- Broad, flat, white head of a desk robot, about 130 mm wide; it turns 175° each way. 1,500 a year.
- Datum: ground on the neck axis, front −y, mm.
- Spindle below: 17.5 head, upper face z 130, flat 7.5 ahead of the axis, M2.5 threads at x ±6.5, cable bore 8.2. Under the screws' heads a steel plate, 17.5 across and 1.5 thick, spreads their pull over the neck's floor.
- Body: roof z 130 with a 23 hole; a 5 mm stop pin at (42, 0) rises to z 132.8.
- Keypad deck: 74 wide, stands on the head's top at z 155 from y −76.5 to 32. Screws at (±31.5, −36) and (±31.5, 16) bear at z 160.95, on 1.5 mm of deck that rests at z 159.45. Its board dips to z 149.9, 64 wide, y −72 to −49. Its rocker switch, 19 × 12.7 at (0, −23), reaches down to z 146.5 with its tags. The leads of both are tied to the roof at y 17 and go down the spindle.
- Two transducers, 9.9 across and 7.1 long, look forward at x ±13, z 143.3.
- Mast: 16.5 foot at (0, 48), one central 3 mm screw.
- Loads: 50 N down at y −20, 30 N sideways at z 210, 2 N m at the stop.

The head is a tray turned upside down, moulded in white ABS and open below, with a 2.5 mm roof and a 4 mm rim. One slide at the front forms the recessed sensor panel with its two openings. Behind them, saddles open downward take the transducers.

The neck is part of the moulding: a tube 21 mm outside and 17.9 mm inside. Its floor, 2.5 mm thick, rests on the spindle, and a flatted socket 6 mm deep goes round the spindle's head. The sideways 30 N acts 78 mm above that floor: 2,340 N mm, or about 6 MPa in the tube.

For the stop, a rib runs in from the rim and ends in a tooth 42 mm from the axis, opposite the pin. It is 2.3 mm thick, which with the 5 mm pin gives 175° either way. The twist puts 48 N on it.

A window in the roof lets the keypad's board dip in. Four bosses carry the deck, and a shallow socket centres the mast.

CAD program (build123d, mm):

```python
"""Head shell."""

import math
from build123d import *

DRAFT, LEAST_DRAFT, SHUT_OFF_DRAFT = 1, 0.6, 3  # the least is for tall walls and those that look upright
PLAY = 0.3  # on the diameter of a round slip fit, or on each side of a flat one
LEAD_IN = 0.4
CLEAR_D = {1.6: 1.8, 2: 2.2, 2.5: 2.9, 3: 3.4}
PILOT_D, PILOT_L, BOSS_D = 2.3, 7.6, 6.2  # for thread-forming screws of 3 mm
RIB = 1.4
GLUE_GAP = 0.3
TIE_W, TIE_T, TIE_SPAN = 2.5, 1, 6.6  # a cable tie holds six wires flat, between two slots
TOP_Z = 130
HEAD_RANGE = 175
PILOT = 1  # the bearing under the spindle's head stands out of its housing by this
SPINDLE_HEAD_D = 17.5
SPINDLE_HEAD_L = 8
SPINDLE_BORE = 8.2  # passes a six-way JST SH plug, 7 x 2.8, and a two-way PH plug, 5.8 x 4.5
SPINDLE_Z = -PILOT - SPINDLE_HEAD_L
HEAD_FLAT = 7.5
SOCKET_PLAY = 0.2
SPINDLE_SCREWS = [(0, -6.5), (0, 6.5)]
HEAD_Z, HEAD_TOP = 133.5, 155
HEAD_WALL, HEAD_ROOF = 4, 2.5  # the rim is as thick as a moulded wall may be
HEAD_CEILING = HEAD_TOP - HEAD_ROOF
NOSE_W, NOSE_Y = 79, -79
NOSE_WALL, NOSE_SIDE = 5.8, 2.3
HEAD_PLAN = [(NOSE_W / 2, -62.5), (65, -40.5)]
FACE_W, FACE_H, FACE_Z, FACE_RECESS = 68, 16, 144, 3.5
EYE_D, EYE_PITCH, EYE_Z = 8.2, 26, 143.3
SONAR_D = 9.9
SONAR_Y = -73
SADDLE_W, SADDLE_L, SADDLE_Z, SADDLE_TOP = 13.6, 5.5, 141.5, 149.5
NECK_D = 21
NECK_Z = 124
NECK_BORE, NECK_FLOOR = 17.9, 2.5
HEAD_UNIT_Z = 121
NECK_SEAT = HEAD_UNIT_Z - SPINDLE_Z + NECK_FLOOR
NECK_TIE_Y = 17
STOP_R = 42
STOP_D = 5
STOP_GAP = 0.7
STOP_L = 8
STOP_BLADE = 2 * (STOP_R * math.sin(math.radians(180 - HEAD_RANGE)) - STOP_D / 2)
POST_Y = 48
POST_FOOT_D = 16.5
POST_FOOT = 1.2
POST_WALL = 2
POST_GATE_R, GATE_GROOVE = 5.5, (2.6, 0.5)  # a groove in the socket takes the stub of the post's gate: width, depth
DECK_WALL = 1.5
RAMP_ANGLE = 20
RAMP_L = 25
DECK_TOP = HEAD_TOP + RAMP_L * math.sin(math.radians(RAMP_ANGLE))
DECK_SEAT = DECK_TOP - 2.6  # under the heads of its screws
DECK_SCREWS = [(side * 31.5, y) for y in (-36, 16) for side in (-1, 1)]
SWITCH_Y = -23
SWITCH_W = 19
SWITCH_H = 12.7
SWITCH_LEAD_W = 9
HEAD_BOARD = (64, 24)
HEAD_WINDOW = (HEAD_BOARD[0] + 2, -73.4, -45)  # width, front, back
UP = (Align.CENTER, Align.CENTER, Align.MIN)
DOWN = (Align.CENTER, Align.CENTER, Align.MAX)
CUT = Mode.SUBTRACT
ABOUT = Rot(0, 0, 180)  # turns the socket's flat to the front
FACE = Plane((0, NOSE_Y, FACE_Z), x_dir=(1, 0, 0), z_dir=(0, -1, 0))
HEAD_UNIT = Plane((0, 0, HEAD_UNIT_Z), x_dir=(0, 1, 0), z_dir=(0, 0, -1))


def level(z):
    return Plane.XY.offset(z)


def run(height, angle=DRAFT):
    """How far a drafted face leans over a height."""
    return height * math.tan(math.radians(angle))


def rectangle(x0, x1, y0, y1):
    with BuildSketch() as outline:
        with Locations(((x0 + x1) / 2, (y0 + y1) / 2)):
            Rectangle(abs(x1 - x0), abs(y1 - y0))
    return outline.sketch


def centred(width, length):
    return rectangle(-width / 2, width / 2, -length / 2, length / 2)


def plan(corners, inset=0):
    """An outline that is symmetric both ways, from the corners of its front right quarter."""
    right = [*corners, *[(x, -y) for x, y in corners[::-1]]]
    with BuildSketch() as outline:
        Polygon(*right, *[(-x, -y) for x, y in right], align=None)
        if inset:
            offset(amount=-inset, kind=Kind.INTERSECTION)
    return outline.sketch


def flatted(d, flat):
    """A circle with a flat on its +x side."""
    with BuildSketch() as outline:
        Circle(d / 2)
        with Locations((flat, 0)):
            Rectangle(d, d, align=(Align.MIN, Align.CENTER), mode=CUT)
    return outline.sketch


def section(*points):
    """A half section of (radius, z) corners, to revolve about z."""
    with BuildSketch(Plane.XZ) as outline:
        Polygon(*points, align=None)
    return outline.sketch


def drafted(outline, z0, z1, angle=DRAFT):
    """The outline at z0, drawn up or down to z1; its sides lean in by angle on the way, or out if that is negative."""
    with BuildPart() as prism:
        extrude(level(z0) * outline, z1 - z0, dir=(0, 0, 1))
        draft([face for face in prism.faces() if abs(face.normal_at().Z) < 0.5], Plane((0, 0, z0), z_dir=(0, 0, z1 - z0)), angle)
    return prism.part


def peg(d, z0, z1, angle=DRAFT):
    """A round boss or core, d across at its tip z1, that grows toward its root z0."""
    with BuildPart() as cone:
        revolve(section((0, z0), (d / 2 + run(abs(z1 - z0), angle), z0), (d / 2, z1), (0, z1)), Axis.Z)
    return cone.part


def bore(d, depth, lead=LEAD_IN):
    """The room of a bore that runs down from z = 0, with its lead-in."""
    with BuildPart() as room:
        revolve(section((0, 0), (0, -depth), (d / 2, -depth), (d / 2, -lead), (d / 2 + lead, 0)), Axis.Z)
    return room.part


def pilot_hole(depth=PILOT_L):
    """The room of a cored pilot hole that runs down from z = 0, with its lead-in."""
    r, lean = PILOT_D / 2, run(depth / 2, LEAST_DRAFT)
    with BuildPart() as room:
        revolve(section((0, 0), (0, -depth), (r - lean, -depth), (r + lean, -LEAD_IN), (r + LEAD_IN, 0)), Axis.Z)
    return room.part


def tie_slots():
    """Two slots for a cable tie round a lead that runs along y."""
    with BuildSketch() as slots:
        with GridLocations(TIE_SPAN + TIE_T + 0.6, 0, 2, 1):
            Rectangle(TIE_T + 0.6, TIE_W + 0.6)
    return slots.sketch


def spindle_socket(depth):
    """The room for a spindle's head, down from z = 0 with its flat on +x, and its lead-in."""
    with BuildPart() as room:
        add(drafted(flatted(SPINDLE_HEAD_D + SOCKET_PLAY, HEAD_FLAT + SOCKET_PLAY / 2), -depth, 0, -LEAST_DRAFT))
        chamfer_r = (SPINDLE_HEAD_D + SOCKET_PLAY) / 2
        Cone(chamfer_r - 0.1, chamfer_r + 0.3, LEAD_IN, align=DOWN)
    return room.part


def head_room():
    """The hollow under the head's roof; in the nose it reaches forward on both sides of the sensor panel."""
    with BuildSketch() as nose:
        add(rectangle(NOSE_SIDE - NOSE_W / 2, NOSE_W / 2 - NOSE_SIDE, NOSE_Y + NOSE_SIDE, 0))
        add(rectangle(-FACE_W / 2 - RIB, FACE_W / 2 + RIB, NOSE_Y, NOSE_Y + NOSE_WALL), mode=CUT)
    with BuildPart() as room:
        add(drafted(plan(HEAD_PLAN, HEAD_WALL), HEAD_Z, HEAD_CEILING, LEAST_DRAFT))
        fillet(room.edges().group_by(Axis.Z)[-1], HEAD_ROOF / 2)
        add(drafted(nose.sketch, HEAD_Z, HEAD_CEILING, LEAST_DRAFT))
    return room.part


def board_window():
    """The opening in the head's roof that the head board dips into, down to the sonars' saddles."""
    width, front, back = HEAD_WINDOW
    return drafted(rectangle(-width / 2, width / 2, front, back), SADDLE_TOP, HEAD_TOP, -SHUT_OFF_DRAFT)


def face_recess():
    """The sensor panel's recess with its two openings, on the nose's face."""
    with BuildPart() as room:
        add(drafted(centred(FACE_W, FACE_H), 0, -FACE_RECESS))
        with Locations(*[(side * EYE_PITCH / 2, EYE_Z - FACE_Z) for side in (-1, 1)]):
            Cylinder(EYE_D / 2, SONAR_Y - NOSE_Y, align=DOWN)
    return room.part


def neck_bore():
    return peg(NECK_BORE, HEAD_TOP, NECK_SEAT, LEAST_DRAFT)


def make_ring(inside, outside, width, align=UP):
    with BuildPart() as ring:
        Cylinder(outside / 2, width, align=align)
        Hole(inside / 2)
    return ring.part


rim_x = HEAD_PLAN[-1][0] - HEAD_WALL / 2
with BuildPart() as head:
    with BuildSketch(mode=Mode.PRIVATE) as outline:
        add(plan(HEAD_PLAN))
        add(rectangle(-NOSE_W / 2, NOSE_W / 2, NOSE_Y, 0))
    add(drafted(outline.sketch, HEAD_Z, HEAD_TOP, LEAST_DRAFT))
    add(head_room(), mode=CUT)
    # Saddles, open below, that the two transducers are glued into
    for x in (-EYE_PITCH / 2, EYE_PITCH / 2):
        with BuildPart(mode=Mode.PRIVATE) as saddle:
            add(drafted(rectangle(x - SADDLE_W / 2, x + SADDLE_W / 2, SONAR_Y - 1, SONAR_Y + SADDLE_L), SADDLE_TOP, SADDLE_Z))
            with BuildSketch(Plane.XZ):
                with Locations((x, EYE_Z - SONAR_D / 2)):
                    SlotCenterToCenter(SONAR_D, SONAR_D + GLUE_GAP, rotation=90)
            extrude(amount=-NOSE_Y, mode=CUT)
        add(saddle.part)
    with Locations(FACE):
        add(face_recess(), mode=CUT)
    add(board_window(), mode=CUT)
    # Bosses for the deck
    with Locations(*DECK_SCREWS):
        add(peg(BOSS_D, HEAD_TOP, DECK_SEAT - DECK_WALL))
    with Locations(*[(x, y, DECK_SEAT - DECK_WALL) for x, y in DECK_SCREWS]):
        add(pilot_hole(DECK_SEAT - DECK_WALL - HEAD_CEILING), mode=CUT)
    # Window for the rocker switch, with a way up for its lead on the left
    with Locations((-SWITCH_LEAD_W / 2, SWITCH_Y, HEAD_CEILING)):
        Box(SWITCH_W + SWITCH_LEAD_W + 2, SWITCH_H + 2, HEAD_ROOF, align=UP, mode=CUT)
    # Neck: a tube whose floor is screwed to the spindle, with a socket below
    add(peg(NECK_D - run(HEAD_CEILING - NECK_Z, LEAST_DRAFT), HEAD_CEILING, NECK_Z, LEAST_DRAFT))
    fillet(head.edges(Select.LAST).filter_by(GeomType.CIRCLE).sort_by(Axis.Z)[-1], HEAD_ROOF / 2)
    add(neck_bore(), mode=CUT)
    with Locations(HEAD_UNIT.offset(HEAD_UNIT_Z - NECK_Z) * ABOUT):
        add(spindle_socket(NECK_SEAT - NECK_FLOOR - NECK_Z), mode=CUT)
    with Locations((0, 0, NECK_SEAT)):
        add(bore(SPINDLE_BORE, NECK_FLOOR), mode=CUT)
    with Locations(*[(y, x, NECK_SEAT) for x, y in SPINDLE_SCREWS]):
        Cylinder(CLEAR_D[2.5] / 2, NECK_FLOOR, align=DOWN, mode=CUT)
    extrude(Pos(0, NECK_TIE_Y, HEAD_TOP) * tie_slots(), -HEAD_ROOF, mode=CUT)
    # Rib from the rim, with the blade that meets the body's stop pin
    with BuildPart(mode=Mode.PRIVATE) as blade:
        add(drafted(rectangle(-rim_x, STOP_L / 2 - STOP_R, -STOP_BLADE / 2, STOP_BLADE / 2), TOP_Z + STOP_GAP, HEAD_CEILING, -LEAST_DRAFT))
        with Locations((-STOP_R - STOP_L / 2, 0, HEAD_Z + 1)):
            Box(STOP_R, STOP_L, STOP_L, align=(Align.MAX, Align.CENTER, Align.MAX), mode=CUT)
    add(blade.part)
    # Socket of the post
    with Locations((0, POST_Y)):
        add(peg(POST_FOOT_D + 2 * POST_WALL, HEAD_CEILING, HEAD_CEILING - POST_FOOT))
    with Locations((0, POST_Y, HEAD_TOP)):
        add(bore(POST_FOOT_D + PLAY, POST_FOOT, 0.3), mode=CUT)
        Hole(CLEAR_D[3] / 2)
    width, depth = GATE_GROOVE
    with Locations((0, POST_Y, HEAD_TOP - POST_FOOT)):
        add(make_ring(2 * POST_GATE_R - width, 2 * POST_GATE_R + width, depth, DOWN), mode=CUT)

result = head.part
```
